A controller's socket grips this contact at the front, and a 26 AWG wire with 1.0 mm insulation is soldered to it behind, carrying 0.3 A at most; with 37 in each plug, 74,000 are needed a year. Measured from the face where the plug's two insulators meet, the rear one is 3.4 mm thick with a 1.49 mm hole that must hold the contact, and the front one is 2.4 mm thick, with a 1.2 mm hole and a recess 2.2 mm across and 0.85 mm deep at that face. The socket needs a 1.0 mm round pin, and the metal nose round it ends 8.3 mm ahead of the face. Neighbours stand 2.77 mm apart, and the wire is laid in from the outer side of its row.

At 74,000 a year, heading from wire beats turning, which would cut most of the brass away. Brass C260 heads well and solders well; gold over nickel keeps the contact resistance low.

The pin is 1.0 mm across, with a rounded tip 7.7 mm ahead of the joint face, so it stays 0.6 mm inside the nose. A collar 2.0 mm across and 0.8 mm long sits in the recess and stops the pin both ways. Behind it, the 1.5 mm body presses into the 1.49 mm hole, and a knurl rolled on it gives the grip. A smooth body would have only 0.01 mm of press, less than a moulded hole varies, so the pin could turn and its cup face the wrong way. The knurl is straight, 1.6 mm across the crests, and runs from 0.5 to 2.5 mm behind the collar. Its crests have 0.11 mm of press, and the grooves between them, 0.1 mm deep, leave room for the plastic they push aside.

The body runs 6.6 mm back, 3.2 mm of it clear of the insulator. Its end is a solder cup, 1.1 mm in bore and 2.5 mm deep, with 0.2 mm walls. One side is cut open for 1.8 mm, so the wire is laid in rather than threaded in. The last 0.7 mm of the cup stays a closed ring and holds the solder.

CAD program (CadQuery, mm):

```python
"""Pin, its tip toward +Z. The face where the two insulators meet is at z = -2.4."""

import cadquery as cq

PIN_D = 1.0
PIN_TIP = 5.3
PIN_END = -9
PIN_BODY_D, COLLAR_D, COLLAR_L, CUP_D, CUP_L, SCOOP_L, SCOOP_Y = 1.5, 2.0, 0.8, 1.1, 2.5, 1.8, 0.35
SPLIT_Z = -2.4
PIN_KNURL = (SPLIT_Z - 2.5, SPLIT_Z - 0.5)
KNURL_D, KNURL_DEPTH, KNURL_COUNT = 1.6, 0.1, 24

pin = (
    cq.Workplane("XY", origin=(0, 0, PIN_END))
    .circle(PIN_BODY_D / 2)
    .extrude(SPLIT_Z - PIN_END)
    .faces(">Z")
    .workplane()
    .circle(COLLAR_D / 2)
    .extrude(COLLAR_L)
    .faces(">Z")
    .workplane()
    .circle(PIN_D / 2)
    .extrude(PIN_TIP - SPLIT_Z - COLLAR_L)
    .faces(">Z")
    .edges()
    .fillet(0.4)
)

# a straight knurl, rolled on the body, keeps the cup facing outward
knurl = (
    cq.Workplane("XY", origin=(0, 0, PIN_KNURL[0]))
    .circle(KNURL_D / 2)
    .extrude(PIN_KNURL[1] - PIN_KNURL[0])
)
grooves = (
    cq.Workplane("XY", origin=(0, 0, PIN_KNURL[0]))
    .polarArray(KNURL_D / 2, 0, 360, KNURL_COUNT)
    .polygon(4, 2 * KNURL_DEPTH)
    .extrude(PIN_KNURL[1] - PIN_KNURL[0])
)

# solder cup
cup = cq.Workplane("XY", origin=(0, 0, PIN_END)).circle(CUP_D / 2).extrude(CUP_L)

# its outer side is cut away, to lay the wire in
scoop = cq.Workplane("XY", origin=(0, SCOOP_Y, PIN_END)).box(
    COLLAR_D, COLLAR_D, SCOOP_L, centered=(True, False, False)
)

result = pin.union(knurl).cut(grooves).cut(cup).cut(scoop)
```
